Four pins join the parallel links of a tapping arm to the forks at their ends, so 1,200 are needed a year. Each fork has a 60 mm gap between cheeks 12 mm thick. The near cheek is bored 12 mm right through; the far one has a 12 mm seat, 7 mm deep from the inside, with an 8.4 mm hole on through it. The link turns on the pin through 75° in two bronze bushes, 12 mm bore and 7 mm long, whose outer faces nearly touch the cheeks. The fork must never be squeezed, or the links bind. One bush can load the pin with 2 kN while the largest tap cuts. Dust and oil mist are usual.

The pin must be held hard without closing the fork. It bottoms in the far seat and stands 0.2 mm proud of the near cheek: 72 + 7 + 0.2 = 79.2 mm long. An M8 thread in each end takes a socket screw. The near screw's head tightens on the pin itself, and the far one pinches only the 5 mm of cheek behind the seat. Neither pulls the cheeks together.

The diameter is 11.96 mm, 0.04 mm under the bores, so the pin slips in and the link swings freely.

The M8 threads leave a 2 mm wall and reach past the cheek faces, so the pin is hollow where it bends. The bush's middle is about 3.5 mm from the cheek: 2,000 x 3.5 = 7 N m on a modulus of 136 mm3, or 51 MPa.

42CrMo4, quenched and tempered, suits that thin wall and the running surface, which is ground. Bush pressure is 2,000 / (12 x 7) = 24 MPa.

The part in build123d (millimetres):

```python
"""Link pin."""

import functools
import math
from typing import NamedTuple
from build123d import *

SIDES = (-1, 1)
PITCH = {3: 0.5, 4: 0.7, 5: 0.8, 6: 1, 8: 1.25, 10: 1.5, 12: 1.75}  # ISO 261, coarse
LEAD_IN = 0.5  # chamfer at the mouth of each seat and on each shaft end
PLAY = 0.04  # comes off a shaft that runs or slips in its bore
POINT_ANGLE = 140  # of the drills


class Holes(NamedTuple):
    """Like holes: their mouths, the way these face, size and depth. kind: drill, tap or fit (reamed or bored); head: a counterbore's diameter and depth; lead: the chamfer at a fit's mouth."""

    at: list
    way: tuple
    d: float
    depth: float
    kind: str = "drill"
    blind: bool = False
    head: tuple = ()
    fine: float = 0
    lead: float = LEAD_IN

    @property
    def pitch(self):
        return self.fine or PITCH[self.d]

    @property
    def core(self):
        return round(self.d - self.pitch + 0.001, 1) if self.kind == "tap" else self.d

    @property
    def drilled(self):
        return self.depth + (3 * self.pitch if self.kind == "tap" and self.blind else 0)


GAP, CHEEK_T = 60, 12
FORK_W = GAP + 2 * CHEEK_T
PIN_D = 12
PIN_SINK = 7
PIN_PROUD = 0.2


def turned(points):
    """A body of revolution about z through (diameter, z); a third number is a chamfer there, or if negative a radius."""
    with BuildPart() as body:
        with BuildSketch(Plane.XZ) as sketch:
            with BuildLine():
                Polyline(*[(p[0] / 2, p[1]) for p in points], close=True)
            make_face()
            for d, z, size in (p for p in points if len(p) > 2):
                (chamfer if size > 0 else fillet)(sketch.vertices().sort_by_distance((d / 2, z, 0))[0], abs(size))
        revolve(axis=Axis.Z)
    return body.part


def facing(point, way):
    return Plane(origin=tuple(point), z_dir=tuple(way)).location


def bores(*groups):
    """The room that these holes take."""
    solids = []
    for h in groups:
        sunk = h.head[1] if h.head else 0
        points = [(0, 0), (h.head[0], 0), (h.head[0], -sunk), (h.d, -sunk)] if h.head else [(0, 0), (h.d, 0)]
        if h.kind == "fit":
            points[-1:] = [(h.d + 2 * h.lead, -sunk), (h.d, -sunk - h.lead)]
        points.append((h.d, -h.depth))
        if h.kind == "tap" and h.blind:
            points += [(h.core, -h.depth), (h.core, -h.drilled)]
        points.append((0, -h.drilled - (h.blind and h.kind != "fit") * h.core / 2 / math.tan(math.radians(POINT_ANGLE / 2))))
        hole = turned(points)
        solids += [facing(p, h.way) * hole for p in h.at]
    return solids


PIN_REACH = FORK_W - CHEEK_T + PIN_SINK


def end_holes(length, thread, depth):
    return [Holes([(0, 0, s * length / 2)], (0, 0, s), thread, depth, "tap", True) for s in SIDES]


def bar_profile(d, length):
    return [(0, -length / 2), (d, -length / 2, LEAD_IN), (d, length / 2, LEAD_IN), (0, length / 2)]


def tapped_bar(profile, holes):
    with BuildPart() as bar:
        add(turned(profile))
        add(bores(*holes), mode=Mode.SUBTRACT)
    return bar.part


PIN_L = PIN_REACH + PIN_PROUD  # both screws tighten on the pin to 10 N m, one of them with the far cheek between, so the fork is not squeezed
PIN_HOLES = end_holes(PIN_L, 8, 18)
PIN_PROFILE = bar_profile(PIN_D - PLAY, PIN_L)


@functools.cache
def make_link_pin():
    return tapped_bar(PIN_PROFILE, PIN_HOLES)


result = make_link_pin()
```
